- Keeps a 5.7 kg battery from sliding rearward out of its bay in a mower that climbs steep banks.
- Datum: an M5 stud that stands up from a steel shelf over the battery, and the shelf's top face.
- The shelf ends 12 mm behind the stud. The battery's rear face is 22.5 mm behind it.
- A foam pad, 50 mm wide, 25 high and 3 thick, goes between battery and clamp, centred 22 mm below the shelf's top. It should be squeezed to 2 mm.
- Keep clear: battery terminals, from 62 mm either side of the stud; a pull strap, from 38 mm below the shelf's top; the box's cover, 43 mm behind the stud.
- Load: knocks of 3 g, or 170 N rearward at the pad.
- It comes off whenever the battery is changed.
- 1,200 a year.

An angle does the job: one leg lies on the shelf under the stud's nut, the other hangs behind the battery. It is folded once from 2 mm DC01.

The hanging leg's inner face is 24.5 mm behind the stud, which squeezes the pad to 2 mm. It reaches 35 mm down, so it covers the whole pad and ends 3 mm above the pull strap. At 60 mm wide it backs the pad fully and stays well clear of the terminals.

A knock of 170 N, 23 mm below the flat leg, bends it with about 3.9 N m. Across the slot 54.5 mm of width is left, and the stress is about 108 MPa. Sheet of 1.5 mm would see 191 MPa and could bend for good. The flat leg runs 14 mm ahead of the stud, and this heel presses on the shelf when the battery pushes.

The stud's hole is a slot with 6 mm of travel, to set the squeeze on batteries that differ a little in length.

The part in CadQuery (millimetres):

```python
"""Battery clamp. An angle that keeps one battery in; the origin is its stud on the shelf"""

import cadquery as cq

SHEET, BOX_T = 2, 1.5
CLEAR = {3: 3.4, 5: 5.5, 6: 6.6, 8: 9, 10: 11, 12: 13.5}  # clearance holes, ISO 273
BOX_FRONT = 253
WALL_IN = BOX_FRONT + BOX_T
BATTERY_H = 167
STRAP_T = 1
BATTERY_END = WALL_IN + STRAP_T + BATTERY_H
CLAMP_X, CLAMP_W, CLAMP_DROP, CLAMP_SLOT = 400, 60, 35, 6
PAD_ROOM = 2

reach = BATTERY_END + PAD_ROOM - CLAMP_X
clamp = (
    cq.Workplane("XZ")
    .moveTo(-14, 0)
    .lineTo(reach - SHEET, 0)
    .tangentArcPoint((reach, -SHEET), relative=False)
    .lineTo(reach, -CLAMP_DROP)
    .lineTo(reach + SHEET, -CLAMP_DROP)
    .lineTo(reach + SHEET, -SHEET)
    .tangentArcPoint((reach - SHEET, SHEET), relative=False)
    .lineTo(-14, SHEET)
    .close()
    .extrude(CLAMP_W / 2, both=True)
)
slot = cq.Workplane("XY").slot2D(CLAMP_SLOT + CLEAR[5], CLEAR[5]).extrude(SHEET)

result = clamp.cut(slot)
```
